A small sailboat's backstay ends on a steel strap, 3 mm thick and 20 wide fore and aft, which comes down through the deck on the centreline just ahead of the transom. A piece is needed beside it that passes the stay's pull into the plastic hull. With x aft from the stem and heights from the hull's rim, the strap's two M5 bolts are at x = 2468, 45 and 95 mm down, and its pin is 30 mm up. The stay pulls 1,050 N there, 18° forward of vertical. The transom's inner face is at x = 2490 at the rim and leans 3° forward going down; the hull's bottom is about 225 mm down, and the deck frame's underside 4.5 mm down. Make one a year, for damp salt air.

A flat knee standing fore and aft beside the strap puts the stay's pull in its own plane. It is laser-cut from 9 mm marine plywood and varnished.

It fills the corner from the deck frame to the hull's bottom, so its aft edge bonds to some 210 mm of transom. The upward pull of about 1,000 N over 210 × 9 mm is 0.5 MPa in the glue. The foot bonds to the bottom and the top to the deck frame.

The forward pull acts 100 mm above the middle of the bolts and adds a couple. The upper bolt then carries about 970 N, or 21 MPa on 5 × 9 mm of wood. The front edge is at x = 2444, which leaves 21 mm of wood ahead of the 5.5 mm holes. The lower aft corner is rounded to follow the hull's inside radius.

CAD program (CadQuery, mm):

```python
"""Transom knee. Takes the backstay's chainplate, and its pull down the transom.

Drawn lying flat: x runs aft from the stem, y up from the hull's rim, and z through the plywood to the face that meets the chainplate."""

import math
import cadquery as cq

SKIN = 3.3
STEM_RAKE, TRANSOM_RAKE, END_RADIUS = 5, 3, 8
LINES = [(6, 24, 340, 27, 8), (250, 97, 346, 68, 65), (500, 170, 349, 132, 100), (800, 243, 348, 211, 112), (1100, 291, 341, 268, 108),
         (1400, 318, 328, 302, 96), (1700, 328, 309, 316, 84), (2000, 321, 284, 313, 72), (2250, 305, 257, 300, 60), (2494, 282, 225, 280, 48)]
STEM, TRANSOM = LINES[0][0], LINES[-1][0]
FLOOR_RUN = 0.65  # how far the flat of the bottom reaches toward the bilge
BOND = 0.08  # glue line against the skin
HEAVY_PLY = 9
FRAME_T = 9
UNDER = -FRAME_T / 2  # the hull's rim stands in a groove half through the frame
CHAIN_T = 3
CHAIN_BOLTS = (-45, -95)
BACKSTAY_X, KNEE_X, KNEE_Y = 2468, 2444, CHAIN_T / 2 + HEAVY_PLY


def rad(degrees):
    return math.radians(degrees)


Y = cq.Vector(0, 1, 0)
Z = cq.Vector(0, 0, 1)


def hull_lines(x):
    """Half beam, depth, bilge and rise at a station: the cubic through the four nearest rows."""
    near = sorted(LINES, key=lambda row: abs(row[0] - x))[:4]
    share = [math.prod((x - b[0]) / (a[0] - b[0]) for b in near if b is not a) for a in near]
    return [sum(k * row[i] for k, row in zip(share, near)) for i in (1, 2, 3, 4)]


def hull_point(x, t):
    """The outer skin at a station: t runs from the port sheer (-1) over the keel (0) to the starboard sheer (1)."""
    beam, depth, bilge, rise = hull_lines(x)
    u, aft = abs(t), (x - STEM) / (TRANSOM - STEM)
    y = 3 * u * (1 - u) ** 2 * FLOOR_RUN * bilge + 3 * u * u * (1 - u) * bilge + u ** 3 * beam
    z = 3 * u * u * (1 - u) * rise + (u ** 3 - 1) * depth
    return cq.Vector(x - z * math.tan(rad(STEM_RAKE * (1 - aft) - TRANSOM_RAKE * aft)), math.copysign(y, t), z)


def inboard(x, t, wall):
    """The point of the station that lies a wall's thickness inside the skin."""
    across = hull_point(x, t + 1e-4) - hull_point(x, t - 1e-4)
    normal = (hull_point(x + 1e-3, t) - hull_point(x - 1e-3, t)).cross(across).normalized()
    inward = (hull_point(x, 1) - hull_point(x, 0)).cross(Y * -1).cross(across).normalized()
    return hull_point(x, t) + inward * (wall / inward.dot(normal))


def hull_body(wall):
    """The hull as a solid, or the room a wall's thickness inside it, which runs on above the sheer."""
    sections, count = [], 12
    for x in (STEM + wall, *(row[0] for row in LINES[1:-1]), TRANSOM - wall):
        points = [inboard(x, k / count * (1.03 if wall else 1), wall) for k in range(-count, count + 1)]
        sections.append(cq.Wire.assembleEdges([
            cq.Edge.makeSpline(points, parameters=[float(i) for i in range(len(points))]),
            cq.Edge.makeLine(points[-1], points[0]),
        ]))
    body = cq.Workplane(obj=cq.Solid.makeLoft(sections))
    ends = [body.faces(end).val() for end in ("<X", ">X")]
    edges = [min(f.Edges(), key=lambda e: e.Center().z) for f in ends]
    return body.newObject(edges).fillet(END_RADIUS - wall).val()


side = cq.Plane(origin=(0, KNEE_Y, 0), xDir=(1, 0, 0), normal=(0, -1, 0))
blank = cq.Workplane(side).center(KNEE_X + 100 / 2, UNDER - 300 / 2).rect(100, 300).val()
section = cq.Face.makeFromWires(blank).intersect(hull_body(SKIN + BOND)).Faces()[0]

knee = (
    cq.Workplane(obj=cq.Solid.extrudeLinear(side.toLocalCoords(section), Z * HEAVY_PLY))
    .pushPoints([(BACKSTAY_X, z) for z in CHAIN_BOLTS])
    .circle(2.75)
    .cutBlind(HEAVY_PLY)
)

result = knee
```
